The muffler of a gas engine is a steel cylinder, 515 outside with a 3 mm wall. A catalyst lifts out through a hatch: over 98 mm of length, the half of the shell above one diametral plane is cut away. Your part backs the remaining half and carries the latches that hold the hatch cover down.

Datum: the muffler's axis, at the middle of the hatch.
- The cover reaches 20 past the cut plane on both sides.
- Two latches a side are welded on beyond the cover's edge. Their legs reach 88 to each side of the datum, and each latch pulls towards the cover with up to 2 kN.
- Probe sockets on the shell begin 145 to each side.

The shell reaches about 500 °C, outdoors. One per set, 150 a year.

A half shell of the muffler's own 3 mm S235 doubles the wall under the latches. The same steel grows with the shell, so heat does not work the welds between them. It is laser-cut flat and rolled to 515 inside, which lays it directly on the shell.

It is 280 long. That covers the latch legs with 52 mm to spare at each end and stays 5 mm clear of the probe sockets. Its long edges stop 24 from the cut plane, so the cover, which ends at 20, comes down with a 4 mm gap and never rides on the band.

Two latches pull with 4 kN on each side. Over 280 × 3 mm that is 5 MPa, little enough for mild steel at 500 °C.

CAD program (FreeCAD, mm):

```python
"""Catalyst band, drawn upside down: it lies above the muffler's axis here, and the hatch would be below.

X runs along the axis, and the middle of the hatch is at x = 560.
"""

import math

import FreeCAD as App
import Part
from FreeCAD import Vector

MUFFLER_D = 515
MUFFLER_T = 3
CATALYST_X = (420, 700)
HATCH_LAP = 20

x = CATALYST_X[0]
z = HATCH_LAP + 4
inside = MUFFLER_D / 2
outside = inside + MUFFLER_T
y_inside = math.sqrt(inside**2 - z**2)
y_outside = math.sqrt(outside**2 - z**2)

profile = Part.Wire([
    Part.Arc(Vector(x, -y_outside, z), Vector(x, 0, outside), Vector(x, y_outside, z)).toShape(),
    Part.LineSegment(Vector(x, y_outside, z), Vector(x, y_inside, z)).toShape(),
    Part.Arc(Vector(x, y_inside, z), Vector(x, 0, inside), Vector(x, -y_inside, z)).toShape(),
    Part.LineSegment(Vector(x, -y_inside, z), Vector(x, -y_outside, z)).toShape(),
])

result = Part.Face(profile).extrude(Vector(CATALYST_X[1] - CATALYST_X[0], 0, 0))
Part.show(result)
```
